Design the upper part of a carrying handle for a surveying instrument. Datum: the instrument's top face, on its vertical axis. The handle stands on that face, which is 176 mm wide. Two M4 bolts rise at x ±56 mm, and their tips end 76.4 mm up. Each passes a hollow post whose top lies at 70 mm and which fills the handle's inner side: the joint runs from x 61.5 at the foot to 54.8 at the post's top. Behind the joint a tongue of the post reaches on inside the handle's walls, to x 71.4 at the foot and 61.2 at the top; it is 29 mm deep at the foot and 22 at the top. A separate soft grip, 110 mm long, closes the underside over the posts, up to a joint 80 to 84 mm high; the floor of its pocket, at 75 mm, needs backing. The carrying case allows 140 mm of height. A hand pulls up with 280 N in the middle. Sun, rain, -20 to +50 °C, and it should not feel cold. We build 2,500 a year.

I mould it in PA6-GF30, which is stiff, light and warm to hold, in a grade stabilised against sunlight. It is a 3 mm shell, open below and toward the posts, so it comes straight up off one core. A dimple 1 mm deep marks the vertical axis on top and leaves 2 mm of roof there. It rises 95 mm, and is 163 mm wide and 36 deep at its feet, which steadies it against a sideways pull.

The bolts carry the lift, 140 N each. Their brass inserts sit in 11 mm bosses whose ends land on the posts at 70 mm; the holes are 5.6 across and 9 deep, and 6.4 mm of thread engages. Over the 112 mm between the bolts the pull bends the arch with at most 280 × 112 / 4 = 7.8 N m. A rib 1.8 mm thick and 84 long runs along the middle, stiffens the thin roof and backs the grip at 75 mm. Short ribs tie the bosses to the legs. The first mouldings get a proof pull.

CAD program (CadQuery, mm):

```python
"""Handle arch. The instrument's top face lies at z = 273 (YOKE_TOP)."""

import math
import cadquery as cq

DRAFT_OUT = 1


def slope(degrees):
    return math.tan(math.radians(degrees))


YOKE_TOP = 273
ARCH_ROWS = [(YOKE_TOP, 70, 81.5, 18), (320, 65, 75.2, 15.6), (345, 59.5, 69, 14.3), (370, 52, 57.5, 13)]
HANDLE_TOP, HANDLE_SWEEP, HANDLE_ROUND, HANDLE_WALL = 368, 372, 15, 3
SEAM_FOOT, SEAM_KNEE, SEAM_TOP = 61.5, (53.8, 353.5), 356.5
POST_TOP = 343
BOLT_X = 56
TOP_DIMPLE = (60, 1)
GRIP_FLOOR = 348


def stadium(z, crease, tip, half):
    """A level section of the handle: flat front and back, elliptic ends."""
    ends = [
        cq.Edge.makeEllipse(
            tip - crease,
            half,
            pnt=cq.Vector(side * crease, 0, z),
            dir=cq.Vector(0, 0, 1),
            xdir=cq.Vector(side, 0, 0),
            angle1=-90,
            angle2=90,
        )
        for side in (1, -1)
    ]
    back = cq.Edge.makeLine(cq.Vector(crease, half, z), cq.Vector(-crease, half, z))
    front = cq.Edge.makeLine(cq.Vector(-crease, -half, z), cq.Vector(crease, -half, z))
    return cq.Wire.assembleEdges([ends[0], back, ends[1], front])


def handle_form(wall=0):
    """The handle with its opening filled, or what lies a wall's thickness inside it."""
    body = cq.Solid.makeLoft(
        [stadium(z, crease - wall / 2, tip - 1.05 * wall, half - wall) for z, crease, tip, half in ARCH_ROWS]
    )
    crest, round_r = HANDLE_TOP - wall, HANDLE_ROUND - wall
    axis_z = HANDLE_TOP - HANDLE_SWEEP
    roof = (
        cq.Workplane("YZ")
        .moveTo(round_r + 9, 240)
        .lineTo(round_r, crest - round_r)
        .threePointArc((0, crest), (-round_r, crest - round_r))
        .lineTo(-round_r - 9, 240)
        .close()
        .revolve(50, (0, axis_z, 0), (1, axis_z, 0))
        .rotate((0, 0, axis_z), (0, 1, axis_z), -25)
    )
    return cq.Workplane(obj=body).intersect(roof)


def rib(x, length, start):
    """An upright rib that widens by its draft up to the handle's top."""
    rise = HANDLE_TOP - start
    growth = 2 * rise * slope(DRAFT_OUT)
    return (
        cq.Workplane("XY", origin=(x, 0, start))
        .rect(length, 1.8)
        .workplane(offset=rise)
        .rect(length + growth, 1.8 + growth)
        .loft(ruled=True)
    )


INSERT_L, INSERT_HOLE, ARCH_BOSS = 8, 5.6, 11  # for an M4 heat-set insert, 6.3 over its knurl
BOLTS = [(BOLT_X, 0), (-BOLT_X, 0)]

seam = (
    cq.Workplane("XZ", origin=(0, 30, 0))
    .polyline(
        [
            (SEAM_FOOT + 0.3, YOKE_TOP - 3),
            SEAM_KNEE,
            (0, SEAM_TOP + 0.9),
            (-SEAM_KNEE[0], SEAM_KNEE[1]),
            (-SEAM_FOOT - 0.3, YOKE_TOP - 3),
        ]
    )
    .close()
    .extrude(60)
    .edges("|Y")
    .filter(lambda e: abs(e.Center().z - SEAM_KNEE[1]) < 0.1)
    .fillet(9)
    .edges("|Y")
    .filter(lambda e: e.Center().z > SEAM_TOP)
    .fillet(350)
)

inside = (
    cq.Workplane("XY", origin=(0, 0, POST_TOP))
    .pushPoints(BOLTS)
    .circle(ARCH_BOSS / 2)
    .extrude(HANDLE_TOP - POST_TOP, taper=-DRAFT_OUT)
    .union(rib(0, 84, GRIP_FLOOR))  # backs the grip
)
for side in (1, -1):
    inside = inside.union(rib(side * (BOLT_X + 9), 12, POST_TOP + 1))
inside = inside.intersect(handle_form(HANDLE_WALL / 2))

insert_holes = (
    cq.Workplane("XY", origin=(0, 0, POST_TOP))
    .pushPoints(BOLTS)
    .circle(INSERT_HOLE / 2)
    .extrude(INSERT_L + 1)
)
screw_holes = (
    cq.Workplane("XY", origin=(0, 0, POST_TOP + INSERT_L + 1))
    .pushPoints(BOLTS)
    .circle(4.4 / 2)
    .extrude(17 - INSERT_L - 1, taper=DRAFT_OUT)
)
dimple = cq.Workplane("XY", origin=(0, 0, HANDLE_TOP + TOP_DIMPLE[0] - TOP_DIMPLE[1])).sphere(
    TOP_DIMPLE[0], direct=(1, 0, 0)
)

handle = (
    handle_form()
    .cut(handle_form(HANDLE_WALL))
    .cut(seam)
    .union(inside)
    .cut(insert_holes)
    .cut(screw_holes)
    .cut(dimple)
)

result = handle
```
